Water collects round the cold block of a mixer, inside a plastic collar. This part stops it leaking between collar and cold plate. Datum: centre of the plate's top face; mm.
- Plate: 140 × 92, with a foam jacket flush round it to 160 × 112.
- Collar floor: 2.5 above the plate, about 140 × 84 outside, drawn down by four shoulder screws.
- Keep clear inside: the block, 111 × 74; its flanges, 131 × 40, centred 3 toward the front; a 5 mm drain at (−63.5, 23); the screws' 4 mm shoulders at (±61.5, ±32).
- Outside the collar, the fixed case passes 4.5 above the plate while everything else shakes.
- Room air must not reach the joint between plate and jacket.
- −10 to 100 °C, water, ethanol. 1,500 a year.

The screws fix the gap at 2.5 mm, so the seal must be soft enough to fill it without lifting the collar. Closed-cell silicone foam does that, soaks up no water and stands 100 °C. At 3.5 mm thick it is squeezed by 1 mm, or 29%.

The 132 × 76 mm opening clears the flanges by 0.5 mm at each end and stops at the drain's edge. It leaves the collar a pressed band about 4 mm wide all round.

Outside, the sheet runs on to 160 × 112 mm, the jacket's own outline. It thus covers the joint at the plate's edge, where damp air would otherwise condense. There the foam keeps its full 3.5 mm, still 1 mm under the fixed case.

It is a flat frame with rounded corners, cut on a steel-rule die from self-adhesive sheet.

The part in build123d (millimetres):

```python
"""Well seal."""

from build123d import *

PLATE = (140, 92, 10)
JACKET = 10
GASKET = PLATE[0] + 2 * JACKET, PLATE[1] + 2 * JACKET
SEAL_IN = (132, 76)
SEAL_T = 3.5


def prism(size, radius, z, height, taper=0, at=((0, 0),), mode=Mode.ADD):
    """A rounded rectangle, or a circle of that diameter, extruded from z at each place; with taper it narrows on its way."""
    with BuildPart() as one:
        with BuildSketch():
            RectangleRounded(*size[:2], radius) if radius else Circle(size / 2)
        extrude(amount=abs(height))
        if taper:
            draft(one.faces().filter_by(Axis.Z, reverse=True), Plane.XY, taper)
    add([Pos(x, y, z) * Rot(X=180 * (height < 0)) * one.part for x, y in at], mode=mode)


with BuildPart() as seal:
    prism(GASKET, 4, 0, SEAL_T)
    prism(SEAL_IN, 2, 0, SEAL_T, mode=Mode.SUBTRACT)

result = seal.part
```
